Wet gloves slip on a hard plastic nut. This part gives the nut of a plug's cable entry a surface that a hand can turn with 3.5 N·m, outdoors, and it must never creep round or peel off.

The nut is PA6. Datum: its open end, distances running back. Its outside is a cone, 45.6 mm across at the datum and 38.8 mm at 25.5 mm, where it ends. Three raised pads, 120° apart and about 12 mm wide, stand on the cone, up to 22.7 mm from the axis, and slope off by 14 mm. The open end has deep wells and moving pawls that must stay free, and the rear end face must stay bare. 300,000 a year.

At 25 mm radius, 3.5 N·m is 140 N along the surface. A separate sleeve could creep under that, so the skin is a second shot of TPE, in a grade that bonds to PA6, moulded straight over the nut. It also closes round the three pads, which key it if the bond should fail.

For the hand there are six raised fields with notches between them. The fields stand out to 25.2 mm radius at the front. The notches are up to 12 mm wide and give the fingers an edge to push on. Low domes, 0.22 mm high, roughen the fields and are soft enough to strip from the cavity.

The skin is 2.4 mm thick at the front of the fields and about 1 mm at the front of the notches. It starts at the nut's open end without covering it, and stops at 24.5 mm, 1 mm short of the rear face.

CAD program (build123d, mm):

```python
"""Nut skin."""

from math import cos, radians, sin
from build123d import *

NECK_R = 16
GLAND_R = 17.5
STUD_R = 0.85
STUD_H = 0.22
STUD_ROW = 1.55
LUG_R = 30.5
NUT_L, NUT_R, NUT_END_R = 25.5, 22.8, 19.4
PAWL_W = 6.6
SLIT_W = 1.4
PAWL_L = 11
BAY_W = PAWL_W + 2 * SLIT_W
SKIN_L, SKIN_R, SKIN_END_R = 24.5, 25.2, 21.1
FIELDS, FIELD_END, FIELD_END_R, NUT_STUD_ANGLE = 6, -22, 22.1, 5.5
NOTCH_X, NOTCH_R, NOTCH_W = -2, 23.7, 13
BELOW = Plane((0, 0, 0), x_dir=(1, 0, 0), z_dir=(0, 1, 0))  # side view with the radius downward


def outline(*corners):
    """A polygon; a third number rounds that corner."""
    with BuildSketch() as sketch:
        Polygon(*[corner[:2] for corner in corners], align=None)
        for x, y, *radius in corners:
            if radius:
                fillet(sketch.vertices().sort_by_distance((x, y, 0))[0], *radius)
    return sketch.sketch


def turned(*corners):
    """The outline (x, radius) revolved about X."""
    with BuildPart() as part:
        with BuildSketch(BELOW):
            add(outline(*corners))
        revolve(axis=Axis.X)
    return part.part


def prism(plane, depth, *corners, both=True):
    with BuildPart() as part:
        with BuildSketch(plane):
            add(outline(*corners))
        extrude(amount=depth, dir=plane.z_dir, both=both)
    return part.part


def wedge(x0, w0, x1, w1, *radius):
    """A bar that rises from the axis, w0 wide at x0, where it may be rounded, and w1 wide at x1."""
    return prism(Plane.XY, LUG_R, (x0, -w0 / 2, *radius), (x1, -w1 / 2), (x1, w1 / 2), (x0, w0 / 2, *radius), both=False)


def around(count, start=0):
    return [Rot(start + 360 * i / count, 0, 0) for i in range(count)]


def studs(surface, x0, x1, step, keep):
    """Staggered rows of low domes on a turned surface, wherever keep(point) holds."""
    dome, domes = Rot(0, 90, 0) * Solid.make_sphere(STUD_R), []
    for row in range(int((x0 - x1) / STUD_ROW) + 1):
        x = x0 - row * STUD_ROW
        r = max(point.Z for point, _ in surface.find_intersection_points(Axis((x, 0, 0), (0, 0, 1))))
        for i in range(-int(120 / step), int(120 / step)):
            place = Rot((i + row % 2 / 2) * step, 0, 0) * Pos(x, 0, r)
            if keep(place.position):
                domes.append(place * Pos(0, 0, STUD_H - STUD_R) * dome)
    return domes


def nut_cone():
    """Three pads under the skin wall in the pawls' bays and key the skin."""
    with BuildPart() as cone:
        add(turned((0, 0), (0, NUT_R), (-NUT_L, NUT_END_R, 0.8), (-NUT_L, 0)))
        with Locations(around(3)):
            add(turned((0, NECK_R), (0, NUT_R - 0.1), (-PAWL_L - 1, NUT_R - 0.3, 1), (-PAWL_L - 3, NECK_R))
                & wedge(-NUT_L, BAY_W + 2, 0, BAY_W + 3))
    return cone.part


fields = turned((0, 0), (0, SKIN_R, 1), (FIELD_END / 2, SKIN_R - 1.1, 120), (FIELD_END, FIELD_END_R, 2),
                (FIELD_END - 2, SKIN_END_R - 1), (FIELD_END - 2, 0))
notch_slope = NOTCH_W / 2 / (SKIN_L + NOTCH_X)
half = radians(180 / FIELDS)

def on_field(p):
    return p.Z * sin(half) - abs(p.Y) * cos(half) > (NOTCH_X - p.X) * notch_slope + 1

with BuildPart() as skin:
    add(fields)
    with Locations(around(FIELDS, 180 / FIELDS)):
        add(prism(Plane.XY.offset(GLAND_R), 10, (NOTCH_X, 0), (-SKIN_L, NOTCH_W / 2), (-SKIN_L, -NOTCH_W / 2), both=False),
            mode=Mode.SUBTRACT)
    add(turned((0, 0), (0, NOTCH_R), (-SKIN_L, SKIN_END_R, 0.8), (-SKIN_L, 0)))
    add(nut_cone(), mode=Mode.SUBTRACT)
    with Locations(around(FIELDS)):
        add(studs(fields, NOTCH_X - 1, FIELD_END + 1, NUT_STUD_ANGLE, on_field))

result = skin.part
```
